The block that holds a drone's water lance is an open rectangular frame, 130 × 96 mm, and its hollow middle faces the ground. Close that underside and tie the frame's walls together, so the jet's recoil can't skew them: count on up to 320 N in the plane of the opening.

From the frame's centre, there are M4 threads at (±58, ±39), 8 mm deep. Two M6 set screws at (±58, 0) stand 1 mm proud of the underside and must stay adjustable with a key. The opening is 106 × 80 mm. Stones and mud fly up at landing. We build 50 aircraft a year, with one block each.

A flat plate does both jobs, since it is stiff in its own plane. It takes the frame's full outline, 130 × 96 mm with 3 mm corners, so it rests on all four walls and leaves no edge for mud to catch.

At 2 mm thick, the recoil puts 80 N on each of four M4 screws, about 10 MPa at the holes' edges. The thickness also keeps the proud ends of the set screws below its surface. Two 6.6 mm holes clear them and let the key in; the screw holes are 4.5 mm.

5052-H32 sheet resists water well, so it stays bare. Laser cutting makes outline and holes together, and tumbling takes off the sharp edges.

CAD program (CadQuery, mm):

```python
"""Block plate."""

import cadquery as cq

CLEAR = {3: 3.4, 4: 4.5, 5: 5.5, 6: 6.6, 8: 9, 10: 10.2}
SHEET = 2
BLOCK_W = 130
BLOCK_L = 96
BLOCK_SCREW_X = 58
BLOCK_SCREWS_Y = (-39, -21, 21, 39)
BOTH = (1, -1)


def four(x, y):
    return [(sx * x, sy * y) for sy in BOTH for sx in BOTH]


def both(points):
    return [(s * p[0], *p[1:]) for p in points for s in BOTH]


BLOCK_FEET = four(BLOCK_SCREW_X, BLOCK_SCREWS_Y[-1])
BLOCK_SET_SCREWS = both([(BLOCK_SCREW_X, 0)])
length = BLOCK_W
width = BLOCK_L
radius = 3
thick = SHEET
holes = [(CLEAR[4], BLOCK_FEET), (CLEAR[6], BLOCK_SET_SCREWS)]

flat = cq.Workplane("XY").rect(length, width).extrude(thick).edges("|Z").fillet(radius)
for d, points in holes:
    flat = flat.cut(cq.Workplane("XY").pushPoints(points).circle(d / 2).extrude(thick))

result = flat
```
